Each gas valve we build needs its return spring set once, from outside and without letting gas out. This part does that.

It works in the valve's fixed pole; all depths are from the pole's top face. An M6 × 0.75 thread, with a 5.25 mm core, goes down 14 mm. Below it the hole narrows, and from 16.2 mm down it is a plain 4.5 mm bore. The return spring's upper end belongs at 27 mm. That spring is 4.2 mm outside, of 0.5 mm wire, with a rate of 1.2 N/mm, and is normally squeezed by 4 mm. Use a 3 × 1 mm O-ring.

The gas is dry air, nitrogen or argon at up to 0.6 MPa in proof. Setting is done from above with the cover off; afterwards a circuit board lies 3.8 mm above the pole. The setting must stay put, yet be changeable in service. Rooms are −10 to 60 °C, and we make 4,000 valves a year.

I need a fine push on the spring and a seal that still works as the screw turns. It is a turned 316L pin, 27 mm long, flush with the pole's top when set to nominal, so the board is clear.

The upper 8 mm carries the M6 × 0.75 thread. One turn changes the spring force by 0.75 × 1.2 = 0.9 N. A 1 mm slot takes a screwdriver, and thread sealant locks the setting but can be broken for resetting.

The stem is 4.4 mm in the 4.5 mm bore, ending in a 4 mm flat that takes the spring's wire. A groove with a 3 mm root leaves 0.75 mm for the 1 mm cord, a 25% squeeze. The O-ring is 5.0 mm outside, so it passes the 5.25 mm thread core without being cut. The groove starts 5 mm from the tip: even backed out 4 mm, with all preload gone, the ring stays in the plain bore.

Load is small: 4.8 N from the spring plus 0.6 × 15.9 = 9.5 N from the gas.

The part in FreeCAD (millimetres):

```python
"""Adjusting screw. Sets the spring's preload, 0.9 N a turn, and is then locked with thread sealant.

z = 0 is the tip on the spring and z points up; at the nominal setting the pole's top face is at z = 27.
"""

import FreeCAD as App
import Part
from FreeCAD import Vector

STEM_RING = (3, 1)
SPRING_BORE = 4.5
TRIM_D = 6
TRIM_THREAD = 8
TRIM_L = 27
TRIM_STEM, TRIM_GROOVE_Z, TRIM_GROOVE_W, TRIM_SLOT = SPRING_BORE - 0.1, 5, 1.4, 1


def half_section(*corners):
    """Half section of a round piece, from (diameter, z) corners."""
    points = [Vector(d / 2, 0, z) for d, z in corners]
    return Part.Face(Part.makePolygon(points + points[:1]))


def turned(section):
    return section.revolve(Vector(0, 0, 0), Vector(0, 0, 1), 360)


def groove(root, low, high):
    return turned(half_section((root, low), (3 * root, low), (3 * root, high), (root, high)))


TRIM_OUTLINE = [(TRIM_STEM - 0.4, 0), (TRIM_STEM, 0.4), (TRIM_STEM, TRIM_L - TRIM_THREAD - 0.3), (TRIM_D, TRIM_L - TRIM_THREAD + 0.5), (TRIM_D, TRIM_L)]

screw = turned(half_section((0, 0), *TRIM_OUTLINE, (0, TRIM_L)))
screw = screw.cut(groove(STEM_RING[0], TRIM_GROOVE_Z, TRIM_GROOVE_Z + TRIM_GROOVE_W))
slot = Part.makeBox(2 * TRIM_D, TRIM_SLOT, TRIM_SLOT, Vector(-TRIM_D, -TRIM_SLOT / 2, TRIM_L - TRIM_SLOT))
screw = screw.cut(slot)

result = screw
Part.show(result)
```
